Liquid refrigerant R290, at up to 20 bar, has to get from a condensing unit to the expansion valve beside it, over a sheet cover that must slide off sideways with the line in place. Measured from the foot of the valve, the valve's solder socket for tube 6 opens upward at a height of 50, and the unit's opens upward at 223, lying 110 toward the box and 60 to the rear; both are 8 deep. The cover's front face stands 20 behind the valve's axis and its top is 260 high, with a slot 14 wide that is centred on the unit's socket and open toward the box; the compressor shakes a little, the line is in room air, and 60 are needed a year.

Both sockets open upward, with the cover between them, so the line climbs beside the cover, crosses above it and drops through its slot. It keeps 17 from the cover's front and 22 from its top. In the slot at least 3 remain on each side, so the cover can be drawn off without touching it.

The sockets ask for tube 6. With a wall of 1, 20 bar gives 2 MPa x 4 / (2 x 1) = 4 MPa, which is little even for copper softened by the torch. Copper also solders readily to the fittings.

All seven bends have a radius of 35, nearly six diameters, which tube this thick takes without a mandrel. The rising part bows out by 33. Some 410 of free tube lie between the joints, so the compressor's shaking flexes the tube instead of working on two rigid solder joints. The last 35 are straight, to enter the unit's socket squarely.

The part in build123d (millimetres):

```python
"""Liquid line."""

from build123d import *

UP = (0, 0, 1)
RIGHT = (1, 0, 0)
BACK = (0, 1, 0)
CUT = Mode.SUBTRACT
STAND_H = 1000
BOX_L = 1800
PANEL_T = 6
PANEL_X = BOX_L / 2  # inner face of an end panel
END_X = PANEL_X + PANEL_T  # its outer face
LOCK_Y = 50
LOCK_Z = 230
LOCK_BORE, LOCK_T = 390, 3
LOCK_R = LOCK_BORE / 2 + LOCK_T
VENT_X = 1065
VENT_PORT, VENT_REACH = 38, 26  # its side port, which is piped to the box
REFILL_X = 1110
BOSS_H = 22
VENT_AT = (LOCK_Y - LOCK_R - BOSS_H - VENT_PORT, LOCK_Z)
REFILL_PORT_Z = 25
REFILL_Y = 60
MINI_Y = -340
MINI_Z = 172
MINI_BORE = 150
MINI_T = 3
MINI_R = MINI_BORE / 2 + MINI_T
MINI_VALVE = (1085, -405, 58)
DROP_AT, DROP_Z = (1162, -230), -380
MINI_REFILL_AT = (-300, 62)
GAUGE_BACK = -10
GAUGE_BEZEL = 13
GAUGE_NECK = 12
GAS_TAPS = [(1010, -330, 738), (1000, -330, 645)]
GAS_FEED_Z, GAS_FEED_IN = 785, 25  # both tubes stand so far into the box, for a hose or a cutting ring
FREEZER_Y, FREEZER_Z = -115, 420
LINER = (270, 484, 150)
CASING, CASING_Z = (350, 612, 206), 462
SHELF_Z = CASING_Z + CASING[1] / 2
SHELF_T = 2
CAGE_AT = (-1052, -97)
COLD_VALVE_AT, COLD_VALVE_OUTLET, LIQUID_BEND_R = (-1125, -272), (27, 0, 20), 35
EVAPORATOR_RUNS, EVAPORATOR_PITCH, EVAPORATOR_W = 5, 90, 190  # on the liner's back
EVAPORATOR_TURNS = (45, 82, 119)  # round its sides, so far from the panel
SUCTION_Y = 40
SUCTION_Z = 45
PURIFIER_AT = (1820, -700, 0)
DECK_D = 600
DECK_T = 3
RUNNER_H = 20
CASTOR_H, FOOT_PLATE_T = 100, 10
BASE_Z = CASTOR_H + FOOT_PLATE_T
DECK_Z = BASE_Z + RUNNER_H + DECK_T
PLATE_T = 4
LID_PLATE_T = 6
VESSEL_Z = DECK_Z + PLATE_T
COLUMN_YS = (125, 475)
COLUMN_H = 460
COLUMN_PORT = 60
VALVES_X = 755
WELD_UNION_L = 44
TRAP_AT = (200, 335)
TRAP_H = 540
TRAP_PORT = 55
TRAP_PLATE, TRAP_PLATE_X, COUPLING_L = (200, 110, 2), 425, 46
TRAP_GAUGE_X = TRAP_PLATE_X + TRAP_PLATE[2] - GAUGE_BEZEL
COUPLING_X = TRAP_GAUGE_X + GAUGE_BACK - GAUGE_NECK
TRAP_REFILL_Z = 940  # where the trap draws clean gas from the link pipe
RISER_LEAN = (26, -18)  # of the tube that leads there, away from the bypass
BLOWER_H = 215
PUMP_AT = (279, 130)
PUMP_PORT_Y = 45
CABINET_X = 1203
MAKE_UP_AT, MAKE_UP_X, MAKE_UP_ZS = (1105, 138), 1183, (725, 485)
MAKE_UP_SOCKET = 2
BLOCK_T = 50
BLOCK_ZS = (-120, 52)
BLOCK_PORT_YS = (-75, -35, 35, 75)  # top and bottom of the first bed, top and bottom of the second
PASSAGE_X = 16
GALLERY_ZS = {"regeneration gas": 32, "working gas": 0, "exhaust": -32, "vacuum": -64, "box gas": -96}
VACUUM_PORT_Y = BLOCK_PORT_YS[1]
KF = {40: (55, 41.2, 40, 36, 70), 25: (40, 26.2, 25, 22, 55)}
KF_WEB = 3.9
VESSEL_STUB_L = 44
BEND_R, SMALL_WALL = {40: 60, 25: 38, 10: 20, 6: 15}, 1
STUB_UP = LID_PLATE_T + VESSEL_STUB_L + KF_WEB / 2
COLUMN_JOINT_Z, TRAP_JOINT_Z = VESSEL_Z + COLUMN_H + STUB_UP, VESSEL_Z + TRAP_H + STUB_UP
SIDE_TAP = 22  # the small tube leaves a vessel's stub this far under its face
DELIVERY_X = 532
DELIVERY_Y = 340
VACUUM_Z, VACUUM_TUBE_XS, VACUUM_TUBE_YS = 442, (690, 770, 1100), (335, 292)
TUBE_TEE_L = 86
TAP_REACH, TAP_SOCKET = 32, 10  # a small valve's middle to its mouths; depth of the tube in them


def at(point, way=UP, across=None):
    """A place whose z axis points along way, and whose x axis along across."""
    if across is None:
        across = BACK if abs(Vector(way).normalized().X) > 0.9 else RIGHT
    way = Vector(way).normalized()
    return Location(Plane(point, Vector(across) - way * way.dot(Vector(across)), way))


def row(count, pitch):
    return [(i - (count - 1) / 2) * pitch for i in range(count)]


def rod(d, length, start=(0, 0, 0), way=UP, mode=Mode.ADD):
    with Locations(at(start, way)):
        Cylinder(d / 2, length, align=(Align.CENTER, Align.CENTER, Align.MIN), mode=mode)


def bent_tube(points, d, bore, taps=(), radius=None):
    """Tube bent through corner points, with its start at the origin. Taps are (point, way, d) through one wall."""
    start = Vector(points[0])
    spots = [Vector(p) - start for p in points]
    with BuildPart() as tube:
        with BuildLine() as path:
            FilletPolyline(*spots, radius=radius or BEND_R[d]) if len(spots) > 2 else Line(*spots)
        with BuildSketch(Plane(at(spots[0], spots[1], (1, 2, 3)))):
            Circle(d / 2)
            if bore:
                Circle(bore / 2, mode=CUT)
        sweep(path=path.wire())
        for point, way, hole in taps:
            rod(hole, d, Vector(point) - start, way, CUT)
    return tube.part


def on_box(x, y, z):
    return Vector(x, y, STAND_H + z)


def on_deck(x, y, z):
    return Vector(x, y, z) + Vector(PURIFIER_AT)


def staircase(xs, ys):
    """A purge tube's corners: it runs along x, and steps across at each of the inner xs."""
    return [on_deck(x, y, PURGE_Z) for k, y in enumerate(ys) for x in xs[k:k + 2]]


def serpentine():
    """The evaporator's corners: down from the expansion valve, to and fro on the liner's back, three times round its sides, and up to the compressor."""
    feed, back, return_y = COLD_VALVE + Vector(COLD_VALVE_OUTLET), -PANEL_X - LINER[2] - 3, CAGE_AT[1] + SUCTION_Y
    (front, rear), (low, high) = ([middle + out for out in row(2, size + 6)] for middle, size in zip((FREEZER_Y, STAND_H + FREEZER_Z), LINER))
    runs = [on_box(back, FREEZER_Y + y, FREEZER_Z + z) for k, z in enumerate(row(EVAPORATOR_RUNS, -EVAPORATOR_PITCH)) for y in row(2, EVAPORATOR_W * (-1) ** k)]
    turns = [Vector(-END_X - depth, y, z) for depth in EVAPORATOR_TURNS for y, z in ((rear, low), (front, low), (front, high), (rear, high))]
    crossover = [Vector(x, rear + BEND_R[6], z) for x, z in ((back, runs[-1].Z), (turns[0].X, runs[-1].Z), (turns[0].X, low))]
    return [feed, *[Vector(x, feed.Y, runs[0].Z) for x in (feed.X, back)], *runs[1:-1], *crossover, *turns[1:-1],
            *[Vector(x, return_y, high) for x in (turns[-1].X, feed.X)], Vector(feed.X, return_y, COLD_VALVE.Z + SUCTION_Z)]


INLET_YS, OUTLET_YS = [y - COLUMN_PORT for y in COLUMN_YS], [y + COLUMN_PORT for y in COLUMN_YS]
TRAP_YS = [TRAP_AT[1] + y for y in row(2, 2 * TRAP_PORT)]
VACUUM_Y = PUMP_AT[1] + PUMP_PORT_Y
VACUUM_TAPS = [(on_deck(350, VACUUM_Y, VACUUM_Z), BACK), (on_deck(DELIVERY_X, VACUUM_TUBE_YS[0], VACUUM_Z), RIGHT)]
PURGE_Z, TRAP_TAP_Z = (z - KF_WEB / 2 - SIDE_TAP for z in (COLUMN_JOINT_Z, TRAP_JOINT_Z))
TRAP_VALVE = on_deck(TRAP_PLATE_X - 15, TRAP_YS[0], TRAP_TAP_Z)
TRAP_KNEE = TRAP_VALVE + Vector(*RISER_LEAN, TRAP_REFILL_Z - TRAP_TAP_Z)
LINK_TAP = on_deck(DELIVERY_X, DELIVERY_Y, TRAP_REFILL_Z)
LINK_TAP_WAY = (TRAP_KNEE - LINK_TAP).normalized()
TAP_IN = TAP_REACH - TAP_SOCKET
MINI_TAP = on_box(*MINI_VALVE)
REFILL_PORT = on_box(REFILL_X, LOCK_Y, LOCK_Z + LOCK_R + BOSS_H + REFILL_PORT_Z)
UNION_L = 22
BLOCK_X, STUB_TUBE, IN_UNION = CABINET_X - BLOCK_T, KF[40][3] / 2 + WELD_UNION_L - TAP_SOCKET, UNION_L - TAP_SOCKET
PURGE_XS, PURGE_YS = (VALVES_X + STUB_TUBE, BLOCK_X - IN_UNION), [DECK_D / 2 + y for y in BLOCK_PORT_YS]
COLD_VALVE = on_box(*COLD_VALVE_AT, SHELF_Z + SHELF_T)
BLOCK_VACUUM = (DECK_D / 2 + VACUUM_PORT_Y, PURGE_Z + GALLERY_ZS["vacuum"])
TUBES = {
    "Refill tube": (10, [MINI_TAP - Vector(TAP_IN, 0), on_box(975, *MINI_VALVE[1:]), on_box(1040, -350, -15), *[on_box(x, *MINI_REFILL_AT) for x in (1055, PANEL_X - UNION_L)]]),
    "Chamber tube": (10, [MINI_TAP + Vector(0, TAP_IN), on_box(MINI_VALVE[0], MINI_Y, MINI_VALVE[2]), on_box(MINI_VALVE[0], MINI_Y, MINI_Z - MINI_R)]),
    "Drop tube": (10, [MINI_TAP + Vector(TAP_IN, 0), on_box(DROP_AT[0], *MINI_VALVE[1:]), on_box(*DROP_AT, MINI_VALVE[2]), on_box(*DROP_AT, DROP_Z)]),
    "Balance tube": (10, [REFILL_PORT + Vector(p) for p in ((14, 0), (55, 0), (55, REFILL_Y), (PANEL_X - UNION_L - REFILL_X, REFILL_Y))]),
    "Vent tube": (10, [on_box(x, *VENT_AT) for x in (PANEL_X - UNION_L, VENT_X - VENT_REACH + TAP_SOCKET)]),
    "Upper feed tube": (6, [on_box(PANEL_X - GAS_FEED_IN, GAS_TAPS[0][1], GAS_FEED_Z), on_box(*GAS_TAPS[0][:2], GAS_FEED_Z), on_box(*GAS_TAPS[0]) + Vector(0, 0, 14)]),
    "Lower feed tube": (6, [on_box(PANEL_X - GAS_FEED_IN, *GAS_TAPS[1][1:]), on_box(*GAS_TAPS[1]) - Vector(14, 0)]),
    "Outer purge tube": (10, staircase([PURGE_XS[0], 903, 1108, PURGE_XS[1]], [INLET_YS[0], 140, PURGE_YS[0]])),
    "Inner purge tube": (10, staircase([PURGE_XS[0], 1090, PURGE_XS[1]], [OUTLET_YS[0], PURGE_YS[1]])),
    "Make-up tube": (10, [*[on_deck(BLOCK_X + PASSAGE_X, DECK_D / 2, z) for z in (PURGE_Z + BLOCK_ZS[1] + IN_UNION, MAKE_UP_ZS[0])], *[on_deck(MAKE_UP_X, MAKE_UP_AT[1], z) for z in MAKE_UP_ZS],
                          *[on_deck(*MAKE_UP_AT, z) for z in (MAKE_UP_ZS[1], VESSEL_Z + BLOWER_H + LID_PLATE_T - MAKE_UP_SOCKET + WELD_UNION_L - TAP_SOCKET)]]),
    "Trap tube": (10, [on_deck(TRAP_AT[0] + STUB_TUBE, TRAP_YS[0], TRAP_TAP_Z), TRAP_VALVE - Vector(TAP_IN, 0)]),
    "Gauge tube": (10, [on_deck(x, TRAP_YS[1], TRAP_TAP_Z) for x in (TRAP_AT[0] + STUB_TUBE, COUPLING_X - COUPLING_L + TAP_SOCKET)]),
    "Trap riser": (10, [*[TRAP_VALVE + Vector(0, 0, z) for z in (TAP_IN, 2 * TAP_REACH)], TRAP_KNEE, LINK_TAP + LINK_TAP_WAY * KF[40][2] / 2]),
    "Vacuum tube": (10, [VACUUM_TAPS[1][0] + Vector(KF[25][2] / 2 + TUBE_TEE_L - TAP_SOCKET, 0), *[on_deck(x, VACUUM_TUBE_YS[k > 0], VACUUM_Z) for k, x in enumerate(VACUUM_TUBE_XS)],
                         *[on_deck(x, *BLOCK_VACUUM) for x in (VACUUM_TUBE_XS[-1], PURGE_XS[1])]]),
    "Liquid line": (6, [COLD_VALVE + Vector(p) for p in ((0, 0, 42), (0, 0, 64), (-24, 0, 110), (-33, 0, 170), (-24, 0, 228), (0, 0, 268), (38, 0, 285), (110, 60, 285), (110, 60, 215))]),
    "Charging tube": (6, [COLD_VALVE + Vector(p) for p in ((-9, 0, 36), (-72, 0, 36), (-72, 0, -8))]),
    "Evaporator": (6, serpentine()),
}
name = "Liquid line"
radius = LIQUID_BEND_R

d, points = TUBES[name]

result = bent_tube(points, d, d - 2 * SMALL_WALL, radius=radius)
```
